- Fills the gap between a robot's upper arm and the elbow link that twists below it, so that no fingers or dust get in.
- Datum: end face of the upper arm, z = 0, z upward into the arm, on the twist axis.
- Upper arm: about 83 mm outside, with a mouth 78.4 mm across.
- Elbow link: flat face at z = -4, about 83 mm outside.
- Inside the mouth, six screw heads reach down to z = 1 on a 71.5 mm circle. Each is 5.5 mm across.
- The drive's bearing, 63 mm across, passes through the middle.
- Motion: ±120° at up to 180°/s. No load.
- 400 a year.

Nothing needs to hold this ring, because the two links shut it in. It is 3.6 mm high in a 4 mm gap, so 0.4 mm of play lets the elbow link turn freely.

A lip 0.7 mm high and 77.8 mm across rises into the arm's mouth and keeps the ring central. Sintered PA12 varies by about ±0.3 mm at this size, and paint adds about 0.1 mm, so the largest lip is 78.2 mm and still goes into the 78.4 mm mouth. A lip of 78.3 mm would have only 0.1 mm to spare, and many rings wouldn't go in. The lip stops 0.3 mm below the screw heads, and its inner side slopes down to clear them further in.

The outside is 82 mm, about 0.5 mm inside the links' surfaces, so an edge can't catch on a sleeve. With the 77.8 mm lip the ring can sit 0.3 mm off centre, which still leaves it 0.2 mm inside. The bore of 70.4 mm stays well clear of the bearing.

The ring rubs only lightly, so PA12 will do without grease. Sintering makes the small lip and slope with no tool, and 400 rings a year fit between larger parts in the powder bed. They are smoothed and painted.

The part in CadQuery (millimetres):

```python
"""Arm seam ring."""

import cadquery as cq

ARM_SEAM = (78.4, 82, 3.6)
LIP_PLAY = 0.3  # all round in the link's mouth: sintering varies the lip by 0.3 across, and paint adds 0.1


def half_section(*points):
    """The outline (r, z) of a round piece."""
    return cq.Workplane("XZ").polyline(points).close()


def make_seam_ring(bore, outside, height):
    """The black band in the gap between two links; it is shut in between them, and its lip centres it in the link's mouth."""
    return half_section(
        (bore / 2 - LIP_PLAY, 0.7),
        (bore / 2 - LIP_PLAY, 0),
        (outside / 2, 0),
        (outside / 2, -height),
        (bore / 2 - 4, -height),
        (bore / 2 - 4, -0.3),
        (bore / 2 - 1.5, 0.7),
    ).revolve(360, (0, 0, 0), (0, 1, 0))


result = make_seam_ring(*ARM_SEAM)
```
